- A worm gearbox stands on a base plate and carries an upper plate with an idler gear. A countershaft centres all three. This part fixes only their angle about that shaft, and so the idler's place in mesh.
- Datum: the machine bed's top face. The part's axis is 250 mm from the countershaft; the idler's is 144 mm from it.
- Bed: a slot 20 mm wide, 26 mm long and 8 mm deep, its length pointing to the countershaft.
- Base plate: from 0 to 25 mm, bore 24.97 mm.
- Upper plate: from 217 to 237 mm, bore 25 mm. It must rest on the gearbox alone.
- Room: the gearbox's side is 80 mm from the axis.
- Load: only what it takes to hold the angle while the plates' screws are tightened. The screws then carry the gear forces.
- Oil drips on it. 40 a year.

The countershaft already sets the centre, so a second tight fit in the bed would fight it. The post's lower end, 19.94 mm across, fits the slot's 20 mm width and is free along its length. It sets the angle and leaves the distance open.

It is turned from C45 bar in steps, so all its fits share one axis:

- **Foot:** reaches 7 mm into the 8 mm slot and never stands on its floor.
- **25 mm seat:** pressed into the base plate with 0.03 mm of interference. A sharp lower edge would scrape the bore as it goes in, for the foot is too thin to guide it. So the seat starts with a chamfer 2 mm long at 15 degrees. Its small end is 23.93 mm across, 1.04 mm less than the bore, and 22 mm of full seat remain above it.
- **40 mm body:** its shoulder sits on the base plate and squares the post. It is thick so that the long stretch between the plates stays stiff.
- **24.97 mm top:** slides into the upper plate and ends flush with it. The shoulder below stops 1 mm short, so the plate rests on the gearbox.

The slot's play lets the post move 0.03 mm either way, and the upper plate can move another 0.015 mm on the post's top. At the idler that is 0.045 x 144/250 = 0.026 mm.

The part in OpenSCAD (millimetres):

```openscad
// Locating post.

$fn = 96;

SLIP = 0.03;  // off the top's diameter in the upper plate; twice this off the foot in its slot
MOUNT_H = 53;
TUBE = 60;
BEARER_TOP = MOUNT_H + TUBE;
BED_T = 12;
BED_Z = BEARER_TOP + BED_T;
REDUCER_SIDE = 96;
DRIVE_PLATE_T = 20;
REDUCER_PLATE_T = 25;
REDUCER_FOOT = BED_Z + REDUCER_PLATE_T;
REDUCER_Z = REDUCER_FOOT + REDUCER_SIDE;
LOCATOR_D = 40;
LOCATOR_SEAT = 25;
LOCATOR_LEAD = 2;  // length of the chamfer that leads the seat into the base plate
LEAD_ANGLE = 15;
LOCATOR_SLOT = [20, 26];
LOCATOR_SLOT_DEEP = 8;
IDLER_PLATE_Z = REDUCER_Z + REDUCER_SIDE;

// Revolves a profile of [diameter, z] about z.
module turned(profile)
    rotate_extrude()
        polygon([for (p = profile) [p[0] / 2, p[1]]]);

// The profile of a stepped shaft from z = start through lands of [diameter, z at its end];
// a third size is the length of a lead-in at the land's start.
function steps(start, lands) = [
    for (i = [0 : len(lands) - 1])
        let (d = lands[i][0], z = i == 0 ? start : lands[i - 1][1], lead = len(lands[i]) > 2 ? lands[i][2] : 0)
            for (p = [[d - 2 * lead * tan(LEAD_ANGLE), z], if (lead > 0) [d, z + lead], [d, lands[i][1]]])
                p
];

// The same outside profile with both its ends chamfered.
function led_in(profile, c = 1) =
    let (n = len(profile), a = profile[0], b = profile[n - 1])
    concat(
        [[a[0] - 2 * c, a[1]], [a[0], a[1] + c]],
        [for (i = [1 : n - 2]) profile[i]],
        [[b[0], b[1] - c], [b[0] - 2 * c, b[1]]]
    );

module shaft(start, lands)
    turned(concat(
        [[0, start]],
        led_in(steps(start, lands)),
        [[0, lands[len(lands) - 1][1]]]
    ));

// Sizes are given in the machine's frame; the piece's own origin lies at BED_Z.
module post()
    translate([0, 0, -BED_Z])
        shaft(BED_Z - LOCATOR_SLOT_DEEP + 1, [
            [LOCATOR_SLOT[0] - 2 * SLIP, BED_Z + 1],
            [LOCATOR_SEAT, REDUCER_FOOT, LOCATOR_LEAD],
            [LOCATOR_D, IDLER_PLATE_Z - 1],
            [LOCATOR_SEAT - SLIP, IDLER_PLATE_Z + DRIVE_PLATE_T]
        ]);

post();
```
